- **Job:** the working surface of a narrow wall table, closing the drawer case below it.
- **Datum:** middle of the case's front, at the underside of this part; y runs to the wall.
- **Sides:** two upright panels 15 thick, middles at x = ±330, from y = 0 to 340. Each has 8 mm dowels standing 10 up at y = 45 and 295, and cams for standard 34 mm bolts at y = 77 and 263.
- **Back:** a panel from y = 325 to 340 between the sides, level with their upper edges.
- **Drawer front:** shuts against the plane y = 0, up to 8 above the datum.
- **Room:** wall at y = 340; 750 wide at most.
- **Load:** 40 kg spread; sag up to 4 mm.
- **Surroundings:** heated room, damp cloths. No fixings may show.
- **Number:** 10,000 a year.

The 4 mm sag sets the thickness. I take MDF 15 thick, sawn to 675 × 340, so that it ends flush with the sides' outer faces, the wall and the drawer front's plane. Resting on both sides and the back, its free front edge sags 0.0071 × 0.00171 × 645⁴ / 773,000 = 2.7 mm at a stiffness of 2,500 MPa. On the sides alone it would be 5.7.

All holes are blind and bored from below in one setting, so the upper face stays whole. Four of 5 × 12 take the cam bolts' threads, and four of 8 × 12 take the dowels with 2 to spare. Each leaves 3 of board above.

The holes must follow the sides' middles, which puts them only 7.5 from the ends. The bolts' hold there needs a test. Sealer and white paint cover faces and edges against damp cloths. On a sharp edge, though, paint lies thin and soon wears through, so every outer edge is broken by 0.4, routed round both faces and down the four corners before the board is sealed.

The model, in CadQuery:

```python
"""Top."""

import cadquery as cq

HANDS = (-1, 1)
WIDTH = 675
DEPTH = 355
BOARD = 15
EDGE_BREAK = 0.4  # routed before sealing, so that paint holds on the edges
CASE_D = DEPTH - BOARD
SIDE_X = (WIDTH - BOARD) / 2
TOP_CAM_Y, TOP_DOWEL_Y = (77, 263), (45, 295)
DOWEL_D = 8
DOWEL_IN_FACE = 10
DOWEL_SPARE = 2
DOWEL_FACE_HOLE = (DOWEL_D, DOWEL_IN_FACE + DOWEL_SPARE)  # a hole is (diameter, depth)
PIN_THREAD_L = 11
PIN_FACE_HOLE = (5, PIN_THREAD_L + 1)


def bore(body, points, d, depth):
    """Blind holes at points of the underside."""
    return body.pushPoints(points).circle(d / 2).cutBlind(depth)


top = cq.Workplane("XY").box(WIDTH, CASE_D, BOARD, centered=(True, False, False))
top = top.edges().chamfer(EDGE_BREAK)  # ahead of the holes, whose rims stay sharp
top = bore(top, [(s * SIDE_X, y) for s in HANDS for y in TOP_CAM_Y], *PIN_FACE_HOLE)
top = bore(top, [(s * SIDE_X, y) for s in HANDS for y in TOP_DOWEL_Y], *DOWEL_FACE_HOLE)

result = top
```
